A toy robot's body stands on its clockwork motor through a floor in two halves, both 2.5 mm thick. This is the front half; make 50,000 a year.

Origin: motor centre, on the joint between the halves; y points to the chest. The motor is 13 mm wide in x and reaches y = 11.4, with a supporting ledge below from there to 13.3. A key on the motor, within x = ±1.6, reaches y = 13.2, and only this half may admit it. Legs move beside the motor, out to x = ±10.9 and y = 8.7.

Side panels stand at x = ±18.5 with slots 5 × 2.65 mm centred at y = 8.5. The chest's inner face is at y = 15, with a central slot 7.4 × 2.65. The rear half has notches at x = ±15.2, 2.4 wide and 3.2 deep.

This half carries 15 N from the sides to the ledge. A leg pulled outward should stop against it.

This half needs to wrap the motor closely, leave the legs free and still carry 15 N. I cut it by laser from 2.5 mm plywood.

The pocket is 13.15 mm wide and ends at y = 11.475, so the ledge supports a strip about 1.8 mm deep. A 3.6 mm wide notch runs on to y = 13.375 for the key. The leg window reaches x = ±11.9 and y = 10.3. That leaves 1 mm at the side, where the wood stops a leg that is pulled out, and 1.6 mm in front.

What remains in front of the motor, beside the notch, is 3.5 mm wide. If the side tabs bring all the load, 7.5 N × 13.2 mm = 99 N mm bends it at 27 MPa. That's the weak section, and worth a press test. The face grain must run along x: across the grain, three-ply sheet this thin breaks well below 27 MPa.

Tabs are 0.1 mm wider than their slots. Two fingers, 2.5 mm wide and 3 mm long, grip in the rear half and hold the floor closed while the sides go on.

The model, in build123d:

```python
"""Front floor. Only this half has a notch for the motor's key, so the motor can only face the chest."""

from build123d import *

PLY = 2.5
GRIP = 0.1  # tab over slot, with the kerf set by a trial cut in each lot of sheet
LEAD = 0.3  # lead-in of the tabs
TORSO_D = 35
SIDE_X = 18.5  # inner face of a side
CHEST_Y = PLY - TORSO_D / 2  # inner face, in the robot's axes, where the chest lies toward -y; here it lies toward +y
MIDDLE_TAB = 7.4
SHELF_TAB, SHELF_TAB_Y = 5, 8.5  # in the sides
LEG_WINDOW = (23.8, 20.6)
FINGER_X, FINGER_W, FINGER_L = 15.2, 2.4, 3  # they join the floor's halves
POCKET_PLAY = 0.15  # round the motor
PLAY = 0.2
CASE_X = 6.5
PARTITION_X = -1.6
BELLY_R = 11.4
LUG_REACH = 13.3
POCKET_W = 2 * CASE_X + POCKET_PLAY


def tab(width, length=PLY):
    """A tab for a slot of that width; it stands on the origin and points along +y."""
    half = (width + GRIP) / 2
    with BuildSketch() as outline:
        Polygon((-half, 0), (half, 0), (half, length - LEAD), (half - LEAD, length), (LEAD - half, length), (-half, length - LEAD), align=None)
    return outline.sketch


def floor_half(depth):
    """Two halves close round the motor, in its grooves."""
    with BuildSketch() as outline:
        Rectangle(2 * SIDE_X, depth, align=(Align.CENTER, Align.MIN))
        for side in (-1, 1):
            with Locations((side * SIDE_X, SHELF_TAB_Y)):
                add(tab(SHELF_TAB), rotation=-side * 90)
        with Locations((0, depth)):
            add(tab(MIDDLE_TAB))
        Rectangle(POCKET_W, 2 * BELLY_R + POCKET_PLAY, mode=Mode.SUBTRACT)
        Rectangle(*LEG_WINDOW, mode=Mode.SUBTRACT)
    return outline.sketch


with BuildPart() as floor:
    with BuildSketch():
        add(floor_half(-CHEST_Y))
        Rectangle(2 * (PLAY - PARTITION_X), 2 * LUG_REACH + POCKET_PLAY, mode=Mode.SUBTRACT)
        with GridLocations(2 * FINGER_X, 0, 2, 1):
            add(tab(FINGER_W, FINGER_L), rotation=180)
    extrude(amount=PLY)

result = floor.part
```
